Under the spit of an oven rotisserie, juices have to be caught: 1 litre to the brim. The part lies on a sheet base with a 230 × 150 mm opening in its floor, inside walls whose inner faces are at x ±145.5 and y ±93.5 and whose tops are 12.5 mm up. All sizes are from the middle of the floor's upper face, with x along the spit. The cook lifts it over the front wall and draws it out forward while the roast turns; the roast's underside sweeps 46.5 mm above the floor. Near the corners, latches limit x to ±120 mm up to 24 mm above the floor, and to ±128 mm higher up; the depth over everything is at most 250 mm. It touches food, reaches 300 °C and is washed by hand, so no sharp edge may be exposed. We need 20,000 a year.

Lifting over the wall uses 12.5 of the 46.5 mm, so the tray may be 34 mm high at most. At 27.8 mm, with a mouth of 236 × 187 mm, it holds about 1.1 litres.

It is drawn from 0.4 mm 304 sheet, which suits food and heat. Drawing asks for walls that open, here by 11°, corners of 17 mm and a 5 mm radius at the floor. The flat underside comes out 168 mm wide, so it rests on the base along both long sides of the 150 mm opening.

The rim stands out over the base's front and back walls and is curled into a 3.6 mm bead. The curl turns through 310°, so the trimmed edge lies inside it, and it stiffens the thin sheet. At the front the rim runs out into a lip for the fingers. Over the bead the tray measures 255 × 224 mm.

The model, in CadQuery:

```python
"""Tray. Upside down, the rim at z = 0. The bead is curled from a straight skirt, so that the cut edge lies inside it."""

from math import cos, radians, sin, tan
import cadquery as cq

TRAY_T, TRAY_H, TRAY_DRAFT = 0.4, 27.8, 11
TRAY_MOUTH = (236, 187, 17)  # length, width and corner
RIM_L, RIM_W, RIM_R, BEAD_R, BEAD_TURN = 251, 200, 25, 1.8, 310
LIP_Y, LIP_ROOT, LIP_TIP, LIP_R = 120, 92, 75, 15


def shell_form(mouth, depth, draft, radii, skin):
    """What fills a drawn shell, with a skin of metal on it; the mouth is at z = 0."""
    length, width, radius = mouth
    grow = skin * tan(radians(45 - draft / 2))
    outline = (
        cq.Sketch()
        .rect(length + 2 * grow, width + 2 * grow)
        .vertices()
        .fillet(radius + grow)
        .reset()
    )
    flange = cq.Workplane("XY", origin=(0, 0, skin - 10)).box(320, 320, 10, centered=(True, True, False))
    return (
        cq.Workplane("XY", origin=(0, 0, skin))
        .placeSketch(outline)
        .extrude(depth, taper=draft)
        .faces(">Z")
        .edges()
        .fillet(radii[0] + skin)
        .union(flange)
        # the edges round the mouth, without those of the flange
        .edges(cq.selectors.BoxSelector((-150, -150, skin - 0.1), (150, 150, skin + 0.1)))
        .fillet(radii[1] - skin)
    )


def tray_rim():
    half = [(LIP_TIP, -LIP_Y), (LIP_ROOT, -RIM_W / 2), (RIM_L / 2, -RIM_W / 2), (RIM_L / 2, RIM_W / 2)]
    points = half + [(-x, y) for x, y in reversed(half)]
    return (
        cq.Sketch()
        .polygon(points + points[:1])
        .vertices("not (>X or <X)")
        .fillet(LIP_R)
        .reset()
        .vertices(">X or <X")
        .fillet(RIM_R)
        .reset()
    )


def bead_point(radius, angle):
    return RIM_W / 2 + radius * cos(radians(angle)), BEAD_R + radius * sin(radians(angle))


blank = cq.Workplane("XY").placeSketch(tray_rim()).extrude(TRAY_H)

start, middle, end = -90, -90 + BEAD_TURN / 2, -90 + BEAD_TURN
bead = (
    cq.Workplane("YZ")
    .moveTo(*bead_point(BEAD_R, start))
    .threePointArc(bead_point(BEAD_R, middle), bead_point(BEAD_R, end))
    .lineTo(*bead_point(BEAD_R - TRAY_T, end))
    .threePointArc(bead_point(BEAD_R - TRAY_T, middle), bead_point(BEAD_R - TRAY_T, start))
    .close()
    .sweep(blank.faces("<Z").wires(), transition="transformed")
)

outside, inside = [
    shell_form(TRAY_MOUTH, TRAY_H - TRAY_T, TRAY_DRAFT, (5, 3), skin) for skin in (TRAY_T, 0)
]
result = outside.cut(inside).intersect(blank).union(bead)
```
